- An upright wall across the inside of a rover's open basket. One shape serves in two places, so 2 a year.
- Datum: middle of the top edge, y sideways, z up. The side plates are 446 mm apart and the floor lies at z -133.
- Side plates have M4 clearance holes at z -99 and -34, the floor one at y 0, all on the wall's mid-plane.
- In front, two arm-support bars end against the wall, each with an M5 thread at y ±104, z -8. Each pushes up or down with up to 550 N.
- A cover lies on the front wall's top edge, with 3.4 mm holes at y ±150.
- At the rear, a 25 mm strap loops round the top edge at y 151 to 176 on each side and holds a 1.1 kg battery.
- Cables must pass through. Dry, dusty air.

The wall has to take screws in all four edges, so thickness comes first. At 10 mm, an M4 thread leaves 3 mm of nylon on each side. I rout it from PA6 plate and cut the edge threads in a jig.

Three openings would leave a soft frame, so each outer bay keeps a 14 mm diagonal. The middle window, 72 mm wide, is for cables. The side posts are 21 mm wide and hold threads 17 mm deep.

The top bar is 16 mm deep. Each support bar loads it 48 mm from one end of a 133 mm span. With fixed ends that is 550 × 48 × 85² / 133² = 10.8 N·m, or 25 MPa. The openings under this bar also let the straps through. Window edges are rounded by 2 mm on one face.

The part in build123d (millimetres):

```python
"""Cross frame."""

from math import atan2, cos, sin
from build123d import *

PLATE = 12
CROSS_T = 10
FLOOR_T = 4
BASKET_W = 470
BASKET_H = 137
SIDE_Y = BASKET_W / 2
FLOOR_Z = FLOOR_T - BASKET_H
INNER_Y = SIDE_Y - PLATE
BAR = 16
BRACE = 14
EDGE_R = 2
WINDOW_R = 3.5
SILL_Z = -111
TRUSS_SCREW_Z = (-99, -34)
COVER_SCREW_Y = 150
SPAR_Y = 104
SPAR_SCREW_Z = -8
CLEAR = {3: 3.4, 4: 4.5, 5: 5.5, 6: 6.6}  # ISO 273
TAP_DEPTH = {3: 9, 4: 14, 5: 14, 6: 14}
UP = (0, 0, 1)
DOWN = (0, 0, -1)
PX = (1, 0, 0)
PY = (0, 1, 0)
NY = (0, -1, 0)
HANGING = (Align.CENTER, Align.CENTER, Align.MAX)
ADD, CUT = Mode.ADD, Mode.SUBTRACT


def both(values):
    return [s * v for v in values for s in (-1, 1)]


def rect(u0, u1, v0, v1):
    return [(u0, v0), (u1, v0), (u1, v1), (u0, v1)]


def flip(points):
    return [(-u, *rest) for u, *rest in reversed(points)]


def pairs(*shapes):
    return [s for shape in shapes for s in (shape, flip(shape))]


def spots(way, level, points):
    """Places on a face that looks along `way` and lies at `level` on that axis; points are the other two coordinates."""
    axis = [abs(v) for v in way].index(1)
    return [Location(Plane((*p[:axis], level, *p[axis:]), z_dir=way)) for p in points]


def outline(points, radius=0):
    """A polygon with rounded corners; a third number gives a corner a radius of its own."""
    if sum(a[0] * b[1] - a[1] * b[0] for a, b in zip(points, points[1:] + points[:1])) < 0:
        points = points[::-1]
    with BuildSketch() as sketch:
        Polygon(*[p[:2] for p in points], align=None)
        for p in points:
            if r := p[2] if len(p) > 2 else radius:
                fillet(sketch.vertices().sort_by_distance((*p[:2], 0))[0], r)
    return sketch.sketch


def prism(plane, points, height, radius=0, mode=ADD):
    extrude(plane * outline(points, radius), height, dir=plane.z_dir, mode=mode)


def holes(places, d, depth, sink=0, counter=None):
    with Locations(*places):
        Cylinder(d / 2, depth, align=HANGING, mode=CUT)
        if sink:
            Cone(d / 2, sink / 2, (sink - d) / 2, align=HANGING, mode=CUT)
        if counter:
            Cylinder(counter[0] / 2, counter[1], align=HANGING, mode=CUT)


def tapped(places, size, depth=None):
    holes(places, size, depth or TAP_DEPTH[size])


def lattice(part, plane, points, thickness, windows, corner=0):
    """A routed plate whose windows are rounded over on the outer face."""
    prism(plane, points, thickness, corner)
    for window in windows:
        prism(plane, window, thickness, WINDOW_R, CUT)
    top = part.faces().sort_by(Axis(plane.origin, plane.z_dir))[-1]
    fillet([edge for wire in top.inner_wires() for edge in wire.edges()], EDGE_R)


def braced(u0, u1, v0, v1):
    """The two triangles that a rising diagonal leaves of a bay."""
    slope = atan2(v1 - v0, u1 - u0)
    up, along = BRACE / 2 / cos(slope), BRACE / 2 / sin(slope)
    return [(u0, v0 + up), (u1 - along, v1), (u0, v1)], [(u0 + along, v0), (u1, v0), (u1, v1 - up)]


SPAR_SCREWS = [(y, SPAR_SCREW_Z) for y in both([SPAR_Y])]


def edge_threads(thickness, floor_ys=(0,)):
    """Threads in the edges of a wall, for the trusses, the floor and the clear cover."""
    for way in (PY, NY):
        tapped(spots(way, way[1] * INNER_Y, [(thickness / 2, z) for z in TRUSS_SCREW_Z]), 4, 17)
    tapped(spots(DOWN, FLOOR_Z, [(thickness / 2, y) for y in floor_ys]), 4, 16)
    tapped(spots(UP, 0, [(thickness / 2, y) for y in both([COVER_SCREW_Y])]), 3)


with BuildPart() as p:
    lattice(p, Plane.YZ, rect(-INNER_Y, INNER_Y, FLOOR_Z, 0), CROSS_T, [rect(-36, 36, SILL_Z, -BAR), *pairs(*braced(56, INNER_Y - 21, SILL_Z, -BAR))])
    holes(spots(PX, CROSS_T, SPAR_SCREWS), CLEAR[5], CROSS_T)
    edge_threads(CROSS_T)

result = p.part
```
